Eight rollers guide the film carriage of our pallet wrapper on its mast: 1,200 a year.

Origin: the inner face of the roller's bearing, on its axis; z points away from the machine's middle.
- Ball bearing 6200 (10 x 30 x 9) from z = 0 to 9, clamped by its inner ring. The roller has to hold the outer ring.
- A carriage plate stands at z = -7.
- The track is a flat steel bar, 4 mm thick, from z = -2 to 21. Its running face is 20.3 mm from the axis.
- The mast's wall is at z = 19.

The roller runs on the face and also guides against the bar's inner edge, with about 1 mm of side play. Loads are up to 150 N radial and 130 N sideways, at 85 mm/s. It must run quietly and without grease, indoors among film scraps and dust.

Acetal runs dry and quietly on steel, and at 150 N and about 40 rpm it is lightly loaded. The roller is turned from rod: tread and flange in one chucking, then the bearing's seat, bored while the tread is held, so that the two run true.

The tread is 40 mm across, which leaves 0.3 mm to the track, and runs from z = -3 to 12, clear of the mast's wall. A flange of 48 mm, 3 mm thick, stands behind the bar's edge with 1 mm of play and stays 1 mm off the carriage plate. It laps the edge by 3.7 mm, less than the bar's thickness.

The seat is 29.92 mm, so the bearing presses in with 0.08 mm of interference, and 5 mm of acetal surrounds it. A shoulder 2.5 mm wide at z = 9 stops the bearing and takes the flange's side load.

CAD program (CadQuery, mm):

```python
"""Guide roller. Runs on a track of the mast; the flange bears on the track's edge. Z = 0 is the inner face of its bearing."""

import cadquery as cq

MAST_SLOT = 50
TROLLEY_X = 10
TROLLEY_T = 10
ROLLER_D = 40
ROLLER_FLANGE = (48, 3)
ROLLER_BEARING = (10, 30, 9)
ROLLER_SPACER = (16, 7)
ROLLER_SEAT, FLANGE_PLAY = ROLLER_BEARING[1] - 0.08, 1
ROLLER_X = TROLLEY_X + TROLLEY_T + ROLLER_SPACER[1]


def profile(*points):
    """A half section (radius, height) to revolve about Z."""
    return cq.Workplane("XZ").polyline(points).close()


face = MAST_SLOT / 2 - FLANGE_PLAY - ROLLER_X
low, seat, width = face - ROLLER_FLANGE[1], ROLLER_SEAT / 2, ROLLER_BEARING[2]
roller = profile(
    (seat + 0.5, low),
    (ROLLER_FLANGE[0] / 2, low),
    (ROLLER_FLANGE[0] / 2, face),
    (ROLLER_D / 2, face),
    (ROLLER_D / 2, width + 2),
    (ROLLER_D / 2 - 1, width + 3),
    (seat - 2.5, width + 3),
    (seat - 2.5, width),
    (seat, width),
    (seat, low + 0.5),
).revolve(360, (0, 0, 0), (0, 1, 0))

result = roller
```
